Two of these a year keep a 4.8 kg battery from jumping off the floor of a mobile robot when it crosses a sill; another part already holds the battery sideways. The pack stands against an upright 3 mm steel wall and is 72 mm deep, its top may vary by 1 mm in height, and the wall has an M3 thread 18 mm above the nominal top for each part. Allow for a 2 g jolt, 47 N upward on each, in a dry closed bay that is opened from the rear for service.

An angle does this: one leg on the wall, the other over the pack. I cut it from 2 mm steel and bend it once, then tumble and powder coat it, since hands reach past it in service.

Both legs are 30 mm long and the strip is 24 mm wide. With the full 47 N at the tip, the wall leg is weakest where the screw hole leaves 20.6 mm of width: 47 × 29 / (20.6 × 2² / 6) = 99 MPa, within the steel's 235.

The screw hole is a slot 3.4 wide and 6.4 mm high. It gives 1.5 mm each way, so the clip is pressed down on the actual battery before tightening. The joint then holds by friction: about 1 kN of clamping at 0.15 gives 150 N, three times the jolt.

The model, in FreeCAD:

```python
"""Battery clip."""

import FreeCAD as App
import Part
from FreeCAD import Vector

UP = Vector(0, 0, 1)
REAR = Vector(0, 1, 0)
CLEAR = {3: 3.4, 4: 4.5, 5: 5.5, 6: 6.6, 8: 9}
HOOP_T = 2
CLIP_W = 24
CLIP_LEG = 30
CLIP_BOLT = 18
CLIP_SET = 3


def oval(length, width, t, place):
    r = width / 2
    side = UP.cross(REAR) * r
    top = place + UP * (length / 2 - r)
    bottom = place - UP * (length / 2 - r)
    outline = Part.Wire([
        Part.LineSegment(bottom + side, top + side).toShape(),
        Part.Arc(top + side, top + UP * r, top - side).toShape(),
        Part.LineSegment(top - side, bottom - side).toShape(),
        Part.Arc(bottom - side, bottom - UP * r, bottom + side).toShape(),
    ])
    return Part.Face(outline).extrude(REAR * t)


def folded(path, t):
    """Section of a strip whose left face follows path, with square bends of inside radius t."""
    ways = [(b - a).normalize() for a, b in zip(path, path[1:])]
    rights = [Vector(), *[Vector(0, w.z, -w.y) * t for w in ways], Vector()]
    other = [p + a + b for p, a, b in zip(path, rights, rights[1:])]
    back = [w * -1 for w in ways[::-1]]
    edges = []
    start = other[0]
    for side, runs in ((path, ways), (other[::-1], back)):
        edges.append(Part.LineSegment(start, side[0]).toShape())
        start = side[0]
        for corner, a, b in zip(side[1:-1], runs, runs[1:]):
            r = t if a.cross(b).x > 0 else 2 * t
            before, after = corner - a * r, corner + b * r
            middle = corner + (b - a) * r - (b - a).normalize() * r
            edges.append(Part.LineSegment(start, before).toShape())
            edges.append(Part.Arc(before, middle, after).toShape())
            start = after
        edges.append(Part.LineSegment(start, side[-1]).toShape())
        start = side[-1]
    return Part.Face(Part.Wire(edges))


section = folded([Vector(0, HOOP_T, CLIP_LEG), Vector(0, HOOP_T, HOOP_T), Vector(0, CLIP_LEG, HOOP_T)], HOOP_T)
clip = section.translated(Vector(-CLIP_W / 2, 0, 0)).extrude(Vector(CLIP_W, 0, 0))
clip = clip.cut(oval(CLEAR[3] + CLIP_SET, CLEAR[3], HOOP_T, Vector(0, 0, CLIP_BOLT)))

result = clip
Part.show(result)
```
